- Job: a screw moves a sliding shoe in and out. This part keeps the screw's flange in the shoe, so that unscrewing draws the shoe back.
- Datum: the screw's axis on the shoe's flat outer face.
- The flange is 13.5 mm across and lies in a recess in that face, just below the surface. The screw's head, 10 mm across, stands out through the part and is turned with a key.
- The shoe has M3 threads 18 mm to each side of the axis.
- A housing stands 8 mm above the axis.
- Load: about 50 N outward when dirt makes the shoe stick; otherwise the shoe's own springs push it out.
- The shoe is clear of its rail after 3.5 mm and meets a stop after 4.5 mm. The screw is M6 with a pitch of 1 mm, and its thread still holds there: if the key is turned further, the flange presses on this part with the screw's full force.
- Weld spatter and grit. 480 needed a year.

All that is needed is a flat strip with three holes and a mark, so it is laser cut and engraved from 1.5 mm DC01 sheet, tumbled and blackened.

The middle hole is 10.5 mm: the 10 mm head turns freely in it, and the 13.5 mm flange is still covered by 1.5 mm all round. Two 3.4 mm holes take the M3 screws. The strip is 44 mm long and 14 mm wide, so its edge stays 1 mm below the housing.

The weakest section is beside the middle hole, where 3.5 mm of width is left. With both ends held by their screws, 50 N gives a moment of 25 × 12² / 36 = 100 N mm there. Over a section modulus of 3.5 × 1.5² / 6 = 1.3 mm³ this is 76 MPa, which mild steel bears.

The strip does not bear a screw that is turned on against the shoe's stop. There each 1 N m at the key, beyond the thread's own drag, presses with about 1000 / (0.2 × 6) = 830 N; that would be some 1260 MPa, so the strip bends. The screw may therefore be turned back four turns only, which frees the rail and ends 0.5 mm short of the stop. The strip says so: "4 TURNS" is engraved between the middle hole and one of the screws, in letters 2.6 mm high, and this face is fitted outward. The engraving is 0.2 mm deep. It leaves a section modulus of at least 14 × 1.3² / 6 = 3.9 mm³, three times that beside the middle hole.

CAD program (build123d, mm):

```python
"""Latch keeper. Shuts in the flange of the latch screw, which so moves the shoe both ways"""

from math import radians, tan
from build123d import *

Y = Vector(0, 1, 0)
Z = Vector(0, 0, 1)


def both(half, middle=0):
    return (middle - half, middle + half)


CLEAR = {2: 2.4, 3: 3.4, 4: 4.5, 5: 5.5, 6: 6.6}
CAP_HEAD = {2: (3.8, 1.5), 3: (5.5, 2.5), 4: (7, 3), 5: (8.5, 4), 6: (10, 5)}
BOGIE_R = 36
SHOE = (both(BOGIE_R), (-4, 37.5), (-53.5, -38))
LATCH_Z = -45
KEEPER_HALF, KEEPER_T, KEEPER_SCREW_X = 22, 1.5, 18
MARK_ROWS, MARK_X = {"4": 1.2, "TURNS": -3.6}, 10.2  # the foot of each row, and the middle of both
MARK_UNIT, MARK_LINE, MARK_DEEP = 0.6, 0.2, 0.2
LETTERS = {  # single lines for the laser, 2 units wide and 4 high
    "4": [(1.5, 0), (1.5, 4), (0, 1), (2, 1)],
    "T": [(0, 4), (2, 4), (1, 4), (1, 0)],
    "U": [(0, 4), (0, 0), (2, 0), (2, 4)],
    "R": [(0, 0), (0, 4), (2, 4), (2, 2), (0, 2), (2, 0)],
    "N": [(0, 0), (0, 4), (2, 0), (2, 4)],
    "S": [(0, 0), (2, 0), (2, 2), (0, 2), (0, 4), (2, 4)],
}


def mid(span):
    return (span[0] + span[1]) / 2


def size(span):
    return span[1] - span[0]


def across(way, at):
    """The sketch plane square to a main direction: (x, y) across Z, (x, z) across Y, (y, z) across X."""
    return Plane.XY.offset(at) if way == Z else Plane.XZ.offset(-at) if way == Y else Plane.YZ.offset(at)


def pad(x, y, z, r=0, way=Z, mode=Mode.ADD):
    """A block over three spans; its edges along way are rounded to r."""
    u, v, w = (x, y, z) if way == Z else (x, z, y) if way == Y else (y, z, x)
    with BuildSketch(across(way, w[0])) as outline, Locations((mid(u), mid(v))):
        RectangleRounded(size(u), size(v), r) if r else Rectangle(size(u), size(v))
    extrude(outline.sketch, size(w), dir=way, mode=mode)


def turned(profile, at=(0, 0, 0), way=Z, mode=Mode.ADD):
    """Revolves a list of (radius, height) about the line through at."""
    across_axis = Plane(at, z_dir=way).x_dir
    with BuildSketch(Plane(at, x_dir=across_axis, z_dir=across_axis.cross(way))) as half:
        with BuildLine():
            Polyline(*profile, close=True)
        make_face()
    revolve(half.sketch, Axis(at, way), mode=mode)


def holes(points, way, d, depth, lead=0, point=False):
    """Plain holes from points along way, with a lead-in chamfer and a drill's point if asked for."""
    mouth = [(d / 2 + lead, 0), (d / 2, lead)] if lead else [(d / 2, 0)]
    for at in points:
        turned([(0, 0), *mouth, (d / 2, depth), (0, depth + point * d / 2 * tan(radians(20)))], at, way, Mode.SUBTRACT)


def keeper_holes():
    return [((0, 0), CAP_HEAD[6][0] + 0.5), *[((x, 0), CLEAR[3]) for x in both(KEEPER_SCREW_X)]]


def mark_lines():
    """Start and end of each line of the mark, which tells how far the latch screw may be turned back."""
    lines = []
    for row, foot in MARK_ROWS.items():
        start = MARK_X - (3 * len(row) - 1) / 2 * MARK_UNIT
        for k, letter in enumerate(row):
            points = [Vector(start + (3 * k + u) * MARK_UNIT, foot + v * MARK_UNIT, 0) for u, v in LETTERS[letter]]
            lines.extend(zip(points, points[1:]))
    return lines


with BuildPart() as p:
    pad(both(KEEPER_HALF), both(SHOE[2][1] - LATCH_Z), (0, KEEPER_T), 2)
    for at, d in keeper_holes():
        holes([(*at, 0)], Z, d, KEEPER_T)
    with BuildSketch(across(Z, KEEPER_T)):  # the outer face
        for a, b in mark_lines():
            ahead = (b - a).normalized() * (MARK_LINE / 2)
            left = Z.cross(ahead)
            Polygon(a - ahead - left, b + ahead - left, b + ahead + left, a - ahead + left, align=None)
    extrude(amount=-MARK_DEEP, mode=Mode.SUBTRACT)

result = p.part
```
